Each of two slides in a wafer prober is moved by a hand-turned lead screw. This part holds the screw's knob end and keeps it from moving lengthwise. Heights are from its seat.

- Screw: stainless journal of 5.95 mm, axis 14 mm high and parallel to the seat. An 8 mm shoulder turns against one side, the knob's 16 mm hub against the other.
- A spring of 10.5 mm outside diameter, round the screw, presses on the shoulder's side with up to 14 N.
- Thrust, either way: about 390 N, when 25 N at the knob's 13 mm radius turns the screw on against a stop (325 N·mm / (3.6 mm x 0.23)).
- Seat: flat aluminium with two M4 threads, 22 mm apart across the axis.
- Another slide passes over it 28 mm up; screw heads must clear it.
- Hand speed, a film of grease. 80 a year.

A plain block of brass C360 can be bracket and bearing at once: the stainless journal runs in it without a bush. It is milled to 12 x 32 x 21 mm and tumbled.

The 6 mm bore is 12 mm long, two journal diameters, which keeps the screw in line. Both faces round it are flat and take the thrust. The shoulder bears on 22 mm², so 390 N gives 18 MPa.

That thrust also tries to tip the block. It acts 14 mm up, and the screws stand 6 mm from the foot's edge, so each M4 screw sees 390 x 14/6/2 = 455 N. They go down through 4.5 mm holes on either side of the bore, with almost 6 mm of brass between. The block's 21 mm and their 4 mm heads make 25 mm, 3 mm below the passing slide.

CAD program (build123d, mm):

```python
"""Bracket."""

from build123d import *

LEAD_Y = 25
LEAD_Z = 14
BRACKET_X, BRACKET_T, BRACKET_H = 75, 12, 21
BRACKET_HOLES = [(BRACKET_X + BRACKET_T / 2, LEAD_Y + s) for s in (-11, 11)]
UP = (Align.CENTER, Align.CENTER, Align.MIN)
CUT = Mode.SUBTRACT


def holes(d, z0, z1, *places):
    """Holes from z0 to z1 in the piece being built."""
    with Locations(*(places or [(0, 0)])), Locations((0, 0, z0)):
        Cylinder(d / 2, z1 - z0, align=UP, mode=CUT)


def block(x, y, z, mode=Mode.ADD):
    """A box between limits, in the piece being built."""
    with Locations((x[0], y[0], z[0])):
        Box(x[1] - x[0], y[1] - y[0], z[1] - z[0], align=Align.MIN, mode=mode)


with BuildPart() as bracket:
    block((0, BRACKET_T), (-16, 16), (0, BRACKET_H))
    fillet(bracket.edges().filter_by(Axis.Z), 2)
    holes(4.5, 0, BRACKET_H, *[(x - BRACKET_X, y - LEAD_Y) for x, y in BRACKET_HOLES])
    holes(6, 0, BRACKET_T, Pos(Z=LEAD_Z) * Rot(Y=90))

result = bracket.part
```
